Electronics under a robot's plastic deck are reached through a 196 × 126 mm opening, which this cover must keep closed against spilled disinfectant. A kerb 2 mm wide and 5 high surrounds the opening. On it lies a 3 mm sponge gasket, 206 × 136 mm outside, which belongs to the cover, is to be squeezed to 2 mm and pushes back with roughly 0.1 N per mm of kerb. Four M4 threaded seats stand 2 mm above the kerb, 62 mm to either side of the opening's centre and 73 mm before and behind it. Technicians open it now and then; 3,000 a year.

The seats already set the gasket's squeeze, so the cover only has to stay flat between them. A plain plate does that, laser cut from 2 mm aluminium, which won't rust where the deck gets wet.

Its least supported edges are the two short ones, each 42 mm outside the line between two seats 146 mm apart. The gasket presses there with about 13 N. The plate bows by roughly 0.2 mm between the seats and tips up by another 0.2 mm outside them, so the middle of the edge lifts by up to 0.4 mm. That leaves 0.6 mm of the 1 mm squeeze, and the gasket still touches all round.

The plate measures 208 × 138 mm, 1 mm more than the gasket all round, with 16 mm corners. The seats lie outside that outline, so four round-ended ears, 16 mm wide, reach out to them. That uses less room on the deck than a larger rectangle would. The holes are 4.5 mm, which gives M4 screws some play against the moulded deck. A powder coat protects the surface.

The model, in build123d:

```python
"""Deck hatch."""

from build123d import *

SIDES = (1, -1)
CLEAR = {3: 3.4, 4: 4.5, 5: 5.5, 6: 6.6}  # clearance holes


def grid(x, y, centre=(0, 0)):
    """The four corners at plus and minus x and y."""
    return [(centre[0] + i * x, centre[1] + j * y) for j in SIDES for i in SIDES]


HATCH_OPENING = (196, 126)
HATCH_HOLES = grid(62, 73)
HATCH_T = 2

with BuildPart() as part:
    with BuildSketch():
        RectangleRounded(*(size + 12 for size in HATCH_OPENING), 16)
        with Locations(*[(x, 0) for x, y in HATCH_HOLES[:2]]):
            SlotCenterToCenter(2 * HATCH_HOLES[0][1], 16, rotation=90)
        with Locations(*HATCH_HOLES):
            Circle(CLEAR[4] / 2, mode=Mode.SUBTRACT)
    extrude(amount=HATCH_T)

result = part.part
```
